Please draw a push-on horn that links a mini servo to two wire rods, one on each side, both 6.5 mm from the shaft's axis. The wire is 0.8 to 1 mm thick.

The shaft has a 28-tooth spline, 3.9 mm over the tips, teeth 0.18 mm deep. Its tip stands 3 mm above the servo's fixed top face, and the upper 2 mm is yours. An M1.6 × 3 pan-head screw, head 3.2 mm across, goes into the shaft's end, and at least 2 mm of it must enter. Users fit and remove the horn by hand.

Rated torque is 59 N mm. Stall is 177 N mm, normally shared by the rods, though one may jam alone. Keep within 9 mm of the axis. Used at −10 to 50 °C; 50,000 a year.

Wire turning in a bare hole and a spline pushed on by hand both suit acetal: it slides well and gives a little. One injection moulding forms the socket's teeth and the rod holes. The holes are 1.1 mm: at 1 mm, size for size on the thickest wire, they would leave it no play to turn in.

The socket is 2 mm deep and 0.02 mm tight on the spline, with a chamfered mouth to find the teeth. A 5.5 mm hub leaves about 0.8 mm of wall round it. Under the screw's head, in a shallow counterbore, 0.7 mm of floor remains, so 2.3 mm of screw enters the shaft.

The arms are 4 mm wide and 1 mm thick, with round ends 8.5 mm from the axis, within the 9 mm allowed. If one rod jams at stall it pulls 177 / 6.5 = 27 N. At the hub's edge, 3.75 mm away, that bends the arm to 27 × 3.75 / 2.67 = 38 MPa, which it bears even at 50 °C, where acetal yields at roughly 50 MPa. Shared by both rods it is half. An arm 3 mm wide would see 27 × 3.75 / 1.5 = 68 MPa, about where acetal yields at room temperature, and over by a third at 50 °C, so a jam at stall could bend it for good.

The part in FreeCAD (millimetres):

```python
"""Short double horn."""

import math
import FreeCAD as App
import Part
from FreeCAD import Vector

EDGE_R = 0.2
DRAFT = 0.5
SPLINE_D = 3.9
SPLINE_TEETH = 28
SPLINE_DEPTH = 0.18
HUB_D, HUB_H = 5.5, 3.1
ARM_W, ARM_T = 4, 1  # wide enough for one rod jammed at stall
ARM_HOLE_D = 1.1  # lets 1 mm wire turn
HORN_SOCKET_PRESS = 0.02  # it pushes on by hand
HORN_MOUTH = 0.35  # chamfer from the tips of the socket's teeth
HORN_SOCKET_L = 2
HORN_CBORE_D, HORN_CBORE_L = 3.4, 0.4
HORN_SCREW_CLEAR = 1.8
SHORT_DOUBLE = (2, (6.5,))


def polar(radius, angle):
    return radius * math.cos(angle), radius * math.sin(angle)


def edges_at(part, z):
    return [e for e in part.Edges if abs(e.CenterOfMass.z - z) < 1e-4]


def spline_outline(press=0.0):
    """The 28-tooth, 3.9 mm servo spline."""
    tip, step = (SPLINE_D - press) / 2, 2 * math.pi / SPLINE_TEETH
    tooth = [(tip - SPLINE_DEPTH, -0.45), (tip, -0.08), (tip, 0.08), (tip - SPLINE_DEPTH, 0.45)]  # radius, share of the pitch
    points = [Vector(*polar(radius, (k + share) * step), 0) for k in range(SPLINE_TEETH) for radius, share in tooth]
    return Part.Face(Part.makePolygon(points + points[:1]))


def arm(length):
    """A straight arm along +x with a round end."""
    r = ARM_W / 2
    a, b = Vector(0, -r, 0), Vector(length, -r, 0)
    c, d = Vector(length, r, 0), Vector(0, r, 0)
    outline = Part.Wire([
        Part.LineSegment(a, b).toShape(),
        Part.Arc(b, Vector(length + r, 0, 0), c).toShape(),
        Part.LineSegment(c, d).toShape(),
        Part.LineSegment(d, a).toShape(),
    ])
    return Part.Face(outline).extrude(Vector(0, 0, ARM_T))


def horn(arms, holes):
    """It lies on its outer face, socket up. The socket takes the 28-tooth, 3.9 mm spline."""
    angles = [360 / arms * k for k in range(arms)]
    piece = Part.makeCylinder(HUB_D / 2, ARM_T)
    for angle in angles:
        piece = piece.fuse(arm(holes[-1]).rotated(Vector(0, 0, 0), Vector(0, 0, 1), angle))
    piece = piece.removeSplitter()
    for radius in holes:
        for angle in angles:
            x, y = polar(radius, math.radians(angle))
            piece = piece.cut(Part.makeCylinder(ARM_HOLE_D / 2, ARM_T, Vector(x, y, 0)))

    hub_h = HUB_H - ARM_T
    hub_top = HUB_D / 2 - hub_h * math.tan(math.radians(DRAFT))
    hub = Part.makeCone(HUB_D / 2, hub_top, hub_h, Vector(0, 0, ARM_T))
    piece = piece.fuse(hub).removeSplitter()
    piece = piece.makeFillet(EDGE_R / 2, edges_at(piece, HUB_H))

    socket = spline_outline(HORN_SOCKET_PRESS).translated(Vector(0, 0, HUB_H))
    piece = piece.cut(socket.extrude(Vector(0, 0, -HORN_SOCKET_L)))
    mouth = SPLINE_D / 2 - SPLINE_DEPTH + HORN_MOUTH
    piece = piece.cut(Part.makeCone(mouth - 2 * HORN_MOUTH, mouth, 2 * HORN_MOUTH, Vector(0, 0, HUB_H - 2 * HORN_MOUTH)))
    piece = piece.cut(Part.makeCylinder(HORN_CBORE_D / 2, HORN_CBORE_L))
    piece = piece.cut(Part.makeCylinder(HORN_SCREW_CLEAR / 2, HUB_H))
    return piece


result = horn(*SHORT_DOUBLE)
Part.show(result)
```
